- Job: cover the front left corner of a sprayer's deck, and tie the side skirt's raised front corner to the deck.
- Datum: x inward from the skirt's inner face, y rearward from the deck's front edge, z up from the deck.
- The skirt stands 130 mm above the deck from y 0 to 210. It closes the outer end.
- The deck offers two M6 threads at y 224, x 83 and x 243.
- A separate flat plate closes the inner end.
- Room: the mast begins at x 620, other boxes at y 360. Spray gear passes in front, so stay behind y -20.
- No working load beyond holding the skirt's corner steady.
- Damp air, splashes of liquid feed.
- 30 a year.

The skirt's corner needs support along its front, top and rear edges, so one strip of 1.52 mm DC01 sheet follows all three. It is laser-cut and bent three times into front, top and rear wall, 210 mm deep and 130 mm high outside. The deck serves as the floor.

A fourth wall section, the foot, turns rearward for 24 mm. It puts the two screws behind the box, where a key reaches them from above. Their holes are 7.6 mm for M6, which takes up the error of bends and welds. The box is 383.6 mm long, so both screws lie well inside its length.

The ends stay plain cuts, since skirt and end plate are welded against them. Powder coat after welding protects the steel from the feed.

The part in build123d (millimetres):

```python
"""Front box left. Here x runs from the sprayer's middle, with the skirt's inner face at x = -773.1; y and z are the brief's."""

from build123d import *

SHEET = 1.52
THICK_SHEET = 1.9
CLEAR = {3: 3.4, 4: 4.5, 5: 5.5, 6: 6.6, 8: 9, 10: 11, 12: 13.5, 16: 17.5}
RIGHT = (1, 0, 0)
BACK = (0, 1, 0)
UP = (0, 0, 1)
WIDTH = 1550
DECK_Z = 500
HALF_FRAME = WIDTH / 2 - THICK_SHEET
BOX_WIDE, BOX_LONG, BOX_TOP, BOX_FOOT = 387, 210, 630, 24
BOX_SCREWS = [(x, BOX_LONG + 14) for x in (530, 690)]
ON = (Align.CENTER, Align.CENTER, Align.MIN)
FRONT_VIEW = Plane.XZ  # sketch x, z; a negative extrusion goes to the rear
SIDE_VIEW = Plane.YZ  # sketch y, z


def spot(x, y, z, way=UP, across=None):
    """A place whose z points along way."""
    return Plane((x, y, z), x_dir=across or (UP if way[0] else RIGHT), z_dir=way).location


def barrel(at, way, d, long, mode=Mode.ADD):
    with Locations(spot(*at, way)):
        Cylinder(d / 2, long, align=ON, mode=mode)


def bore(at, way, d, long):
    barrel(at, way, d, long, Mode.SUBTRACT)


def outline(points, radius=0):
    """A polygon; a third number at a corner is its own radius."""
    corners = [p[:2] for p in points]
    turn = sum(a[0] * b[1] - a[1] * b[0] for a, b in zip(corners, corners[1:] + corners[:1]))
    with BuildSketch() as sketch:
        Polygon(*(corners if turn > 0 else corners[::-1]), align=None)
        for u, v, *own in points:
            if r := (own[0] if own else radius):
                fillet(sketch.vertices().sort_by_distance((u, v, 0))[0], r)
    return sketch.sketch


def folded(points, thick):
    """The section of a bent sheet that lies to the left of the line through points. Inside radii are one thickness, or a corner's third number."""
    ways = [(Vector(*b[:2]) - Vector(*a[:2])).normalized() for a, b in zip(points, points[1:])]
    near, far = [], []
    for (u, v, *own), before, after in zip(points, [ways[0], *ways], [*ways, ways[-1]]):
        across = (before + after) * (thick / (1 + before.dot(after)))
        turn, inside = before.cross(after).Z, own[0] if own else thick
        radii = (0, 0) if abs(turn) < 1e-6 else (inside + thick, inside) if turn > 0 else (inside, inside + thick)
        near.append((u, v, radii[0]))
        far.append((u - across.Y, v + across.X, radii[1]))
    return outline(near + far[::-1])


def prism(section, axis, start, end, mode=Mode.ADD):
    """A section, drawn in the side ("x"), front ("y") or top ("z") view, from start to end along that axis."""
    plane, way = {"x": (SIDE_VIEW, Vector(RIGHT)), "y": (FRONT_VIEW, Vector(BACK)), "z": (Plane.XY, Vector(UP))}[axis]
    extrude(Location(way * start) * (plane * section), end - start, dir=way, mode=mode)


side = -1

high = BOX_TOP - DECK_Z
with BuildPart() as box:
    section = folded([(BOX_LONG + BOX_FOOT, SHEET), (BOX_LONG, SHEET), (BOX_LONG, high), (0, high), (0, 0)], SHEET)
    prism(section, "x", *sorted((side * (WIDTH / 2 - BOX_WIDE + SHEET), side * HALF_FRAME)))
    for x, y in BOX_SCREWS:
        bore((side * x, y, 0), UP, CLEAR[6] + 1, SHEET)

result = box.part
```
